The air brake of a CNC rotary table sits in a cylinder that is open at the bottom of the housing; this part closes it. Heights run into the housing from its seat face for the cover.
- Housing: 295 mm bore; outside the seat face, a recess 336 mm across and 18 mm deep, with twelve M8 threads on a 315 mm circle.
- Piston: ring-shaped, 135 mm bore, 19 mm high there. Released, it rests at 8 mm on a foot up to 151 mm across; it rises 0.55 mm and needs guiding and sealing at its bore.
- Air: up to 6 bar, from a 6 mm side port centred at 12 mm.
- Shaft: 120 mm, turning, ends 14.65 mm outside the seat face. A 120 x 150 x 12 lip seal must keep coolant out of the brake.
- Yearly need: 60.

At 6 bar, air pushes on the ring between 295 and 135 mm with 54,000 x 0.6 = 32.4 kN. Twelve M8 screws share it at 2.7 kN each.

One C45 turning serves as lid, piston stop, inner cylinder wall and seal carrier, so these diameters stay true to each other. It is blackened, as its outside meets coolant.

The flange is 335 mm across and 16 mm thick, 2 mm less than the recess, and the screw heads are sunk 1 mm below its face. A spigot 8 mm high centres the cover, holds an O-ring, and ends as the floor on which the piston rests. The air port opens 1 mm above this floor and stays clear.

A central hub of 134.85 mm guides the piston's bore. It is 19 mm high, the same as the piston there, and its O-ring stays covered through the 0.55 mm stroke. The lip seal's pocket opens outwards, so the seal is pressed in from below.

The part in CadQuery (millimetres):

```python
"""Back cover. Z runs into the housing from the cover's outer face, 16 mm outside the seat face.

The constants ending in _Z count from 20 mm further out, so there the seat face is at 36.
"""

from math import dist
import cadquery as cq

CLEAR = {3: 3.4, 5: 5.8, 6: 6.6, 8: 9, 10: 11, 16: 17.5}
HEAD = {6: 11, 8: 14.5, 16: 26}
GLAND_W = 4
GLAND_DEPTH = 2.5
SLIDING_GLAND = 2.68
WIDE_SLIP = 0.1
TAIL_D = 120
TAIL_SEAL = (TAIL_D, 150, 12)
SINK = 9
PISTON_BORE = 135
PISTON_Z = 44
PISTON_T = 19
PISTON_PLAY = 0.15
SPRING_Z = PISTON_Z + PISTON_T
BACK_D, BACK_SPIGOT, BACK_Z, BACK_T, BACK_SCREWS = 335, 295, 20, 16, (315, 12, 15)


def relief(before, after, root, z0, z1):
    """A groove between two diameters, going up."""
    return [(before / 2, z0), (root / 2, z0), (root / 2, z1), (after / 2, z1)]


def gland(d, bore, z, depth=GLAND_DEPTH):
    """An O-ring's groove in a spigot."""
    return relief(d, d, bore - 2 * depth, z - GLAND_W / 2, z + GLAND_W / 2)


def broken(*corners):
    """A turned outline of (r, z); a third number chamfers that corner."""
    points = []
    for k, (r, z, *size) in enumerate(corners):
        if not size:
            points.append((r, z))
            continue
        for near in (corners[k - 1], corners[(k + 1) % len(corners)]):
            share = size[0] / dist((r, z), near[:2])
            points.append((r + share * (near[0] - r), z + share * (near[1] - z)))
    return points


def lowered(outline, z0):
    return [(r, z - z0) for r, z in outline]


BACK_GLAND_Z = 40
HUB_GLAND_Z = 54
BACK_COVER = lowered(broken(
    (BACK_D / 2, BACK_Z, 1), (BACK_D / 2, BACK_Z + BACK_T, 1), ((BACK_SPIGOT - WIDE_SLIP) / 2, BACK_Z + BACK_T),
    *gland(BACK_SPIGOT - WIDE_SLIP, BACK_SPIGOT, BACK_GLAND_Z), ((BACK_SPIGOT - WIDE_SLIP) / 2, PISTON_Z, 0.5), ((PISTON_BORE - PISTON_PLAY) / 2, PISTON_Z),
    *gland(PISTON_BORE - PISTON_PLAY, PISTON_BORE, HUB_GLAND_Z, SLIDING_GLAND), ((PISTON_BORE - PISTON_PLAY) / 2, SPRING_Z, 1), (TAIL_D / 2 + 1, SPRING_Z),
    (TAIL_D / 2 + 1, BACK_Z + TAIL_SEAL[2] + 1), (TAIL_SEAL[1] / 2, BACK_Z + TAIL_SEAL[2] + 1), (TAIL_SEAL[1] / 2, BACK_Z, 1)), BACK_Z)

circle, count, start = BACK_SCREWS

result = (
    cq.Workplane("XZ")
    .polyline(BACK_COVER)
    .close()
    .revolve(360, (0, 0, 0), (0, 1, 0))
    .faces("<Z")
    .workplane(origin=(0, 0, 0))
    .polarArray(circle / 2, start, 360, count)
    .cboreHole(CLEAR[8], HEAD[8], SINK)
)
```
